Along the left end of a dresser's top runs a moulding that finishes the cabinet and hides its top board. The end face it lies against is 240 mm from front to back; the top board there is 22 mm thick, and the back frame behind it rises 50 mm from that board's underside. At the front corner it meets another length of the same moulding at 90 degrees, and at the rear it stops level with the dresser's back. The top board's grain runs across the cabinet, so over its 218 mm depth it moves about 1.6 mm either way with the seasons. Far below, the worktop ends 35 mm beyond the same face. The yearly need is 40.

I give the moulding a 35 mm projection, so its nose lines up with the worktop's end. The section is solid oak with a flat back, 50 mm high. From a 6 mm foot it steps out through a 7 mm ovolo and a 20 mm cove to a rounded nose. It is run in lengths and cut, so every piece of the cornice matches.

The back measures 240 mm. The front end is mitred at 45 degrees and grows to 275 mm at the nose; the rear end is cut square. This makes the piece left-handed.

Its grain lies along the moulding, across that of the top board. Glued along its whole length, it would hold the board and risk a split, so only the mitre and one short block behind are glued. At the middle of the board's depth, 109 mm behind its front edge, that 60 mm block would still hold the board between block and mitre against about 0.8 mm of movement either way, which can open the mitre. So I ask the block's designer to set it 79 mm forward of the middle, with its front end level with the board's front edge. Its middle is then 30 mm back, where the board moves only about 0.2 mm, and the moulding's flat back takes it there unchanged.

The model, in OpenSCAD:

```openscad
// Outer cornice left. It lies along x about its middle, with its front end toward +x, its back on y = 0 and its foot on z = 0.

$fn = 96;

CORNICE_H = 50;
CORNICE_OUT = 35;
CABINET_Y = -240;
NOSE = 3;
NOSE_H = 11;
eps = 0.01;

side = -1;

// Points between a and b on an arc of radius r, clockwise if r is positive.
function radius_arc(a, b, r) =
    let (
        d = b - a,
        half = norm(d) / 2,
        centre = (a + b) / 2
            + sign(r) * sqrt(r * r - half * half) * [d.y, -d.x] / norm(d),
        from = atan2(a.y - centre.y, a.x - centre.x),
        sweep = -sign(r) * 2 * asin(half / abs(r)),
        n = ceil($fn * abs(sweep) / 360)
    )
    [for (i = [1 : n - 1])
        centre + abs(r) * [cos(from + sweep * i / n), sin(from + sweep * i / n)]];

// A moulding along x whose length at y = 0 is long; each end grows toward -y if its mitre is 1, and shrinks if -1.
module mitred(long, start, end) {
    depth = 2 * CORNICE_OUT;
    intersection() {
        rotate([90, 0, 90])
            linear_extrude(2 * long, center = true)
                children();
        translate([0, 0, -eps])
            linear_extrude(CORNICE_H + 2 * eps)
                polygon([
                    [-long / 2 + start * eps, eps],
                    [long / 2 - end * eps, eps],
                    [long / 2 + end * depth, -depth],
                    [-long / 2 - start * depth, -depth],
                ]);
    }
}

module section() {
    nose_r = (pow(NOSE_H / 2, 2) + NOSE * NOSE) / (2 * NOSE);
    nose_foot = [NOSE - CORNICE_OUT, CORNICE_H - NOSE_H];
    nose_top = [NOSE - CORNICE_OUT, CORNICE_H];
    polygon(concat(
        [nose_top, [0, CORNICE_H], [0, 0], [-6, 0], [-6, 6]],
        radius_arc([-6, 6], [-12, 13], 7),  // ovolo
        [[-12, 13], [-15, 13], [-15, 18]],
        radius_arc([-15, 18], [-29, 36], -20),  // cove
        [[-29, 36], [-29, 39], nose_foot],
        radius_arc(nose_foot, nose_top, nose_r)  // nose
    ));
}

module cornice(long, start, end) {
    mitred(long, start, end) section();
}

cornice(-CABINET_Y, side > 0 ? 1 : 0, side > 0 ? 0 : 1);
```
